Each end of a transformer's primary winding needs a rigid connection to a terminal on an insulating board; with six in a transformer, that makes 1800 a year. Measure from the coil's axis and the top of its windings. The lead's brazed joint lies on top of the primary, 45 mm to one side of the axis and 52 to 60 mm out toward the board. It has to cross the secondary, a ring from 166 to 190 mm in diameter and equally high, under an insulating plate that lies 20 mm above the windings and ends 98 mm out. The board's outer face is 109 mm out and starts 25 mm up; its M6 terminal is 155 mm up, under a washer of 14 mm. The lead carries 63 A at up to 200 V, in warm, dusty air, and must stay insulated from the secondary.

The only way out is the 20 mm gap over the secondary, so the lead has to be flat. I bend it from copper strip of 15 × 2 mm: 63 A/30 mm² = 2.1 A/mm², and the washer of the M6 bolt still fits on its width.

A short flat end is brazed to the winding's end and lies on the primary. From there the strip steps up 9 mm at 45° and crosses the secondary midway in the gap, with 9 mm of air below and 9 mm above. Beyond the plate it turns upward and lies flat on the board. Its 6.6 mm hole is 10 mm from the end.

On the slope, one edge of the strip comes within about 2 mm of the secondary. That is too little to leave bare in dust, and so are the 3.5 mm at the corner of the brazed end, so the lead is epoxy-coated all over but for its bolted end. The slope starts right at the brazed joint, and copper carries the heat on along the strip, where it would burn a coat: braze the lead to the winding's end clear of the coil, then coat joint and lead, and only then lay both down.

The strip is symmetrical about its length, so the same lead serves both ends of the winding.

CAD program (build123d, mm):

```python
"""Primary lead. The origin lies at half the windings' height, 130 below their top, and in the middle of the strip's width,
45 to the side of the coil's axis; y points out toward the board, and z up."""

import math
from build123d import *

SER_STEPS = ((110, 48), (85, 84), (50, 108))
SER_STACK = SER_STEPS[-1][1]
SER_CLAMP_W = 45
WINDING_H = 260
BOARD_T = 10
LEAD_BOLT_Z = 285
BOARD_FACE = SER_STACK / 2 + SER_CLAMP_W + BOARD_T
STRIP_W = 15
STRIP_T = 2
SENSE_SCREW = 4
CLEAR = {3: 3.4, 4: 4.5, 5: 5.5, 6: 6.6, 8: 9, 10: 11, 12: 13.5}
CUT = Mode.SUBTRACT


def bar_radius(pivot, face, width, thick):
    """Centre-line radius of a bend: inside it has one width on edge, and one thickness flat."""
    return 1.5 * (width if abs(pivot.dot(face)) > 0.5 else thick)


STRIP_Y, STRIP_Z = BOARD_FACE + STRIP_T / 2, (WINDING_H + STRIP_T) / 2
PRIMARY_LEAD_ROUTE = [(0, 52.5, STRIP_Z), (0, 61, STRIP_Z), (0, 70, STRIP_Z + 9), (0, STRIP_Y, STRIP_Z + 9), (0, STRIP_Y, LEAD_BOLT_Z + 10)]
route = PRIMARY_LEAD_ROUTE
face = (0, 0, 1)
holes = [((0, STRIP_Y, LEAD_BOLT_Z), (0, 1, 0), 6)]
width = STRIP_W
thick = STRIP_T

points, face = [Vector(point) for point in route], Vector(face)
start = points[0]
with BuildPart() as bar:
    for corner, onward in zip(points[1:], [*points[2:], None]):
        heading, setback = (corner - start).normalized(), 0
        if onward is not None:
            out = (onward - corner).normalized()
            pivot, angle = heading.cross(out).normalized(), heading.get_angle(out)
            radius = bar_radius(pivot, face, width, thick)
            setback = radius * math.tan(math.radians(angle / 2))
        end = corner - heading * setback
        with BuildSketch(Plane(start, x_dir=face, z_dir=heading)):
            Rectangle(thick, width)
        extrude(amount=(end - start).length)
        if onward is not None:
            with BuildSketch(Plane(end, x_dir=face, z_dir=heading)):
                Rectangle(thick, width)
            revolve(axis=Axis(end + pivot.cross(heading) * radius, pivot), revolution_arc=angle)
            start, face = corner + out * setback, face.rotate(Axis((0, 0, 0), pivot), angle)
    for at, axis, thread in holes:
        with Locations(Plane(at, z_dir=axis)):
            Cylinder((thread if thread == SENSE_SCREW else CLEAR[thread]) / 2, thick, mode=CUT)

result = bar.part
```
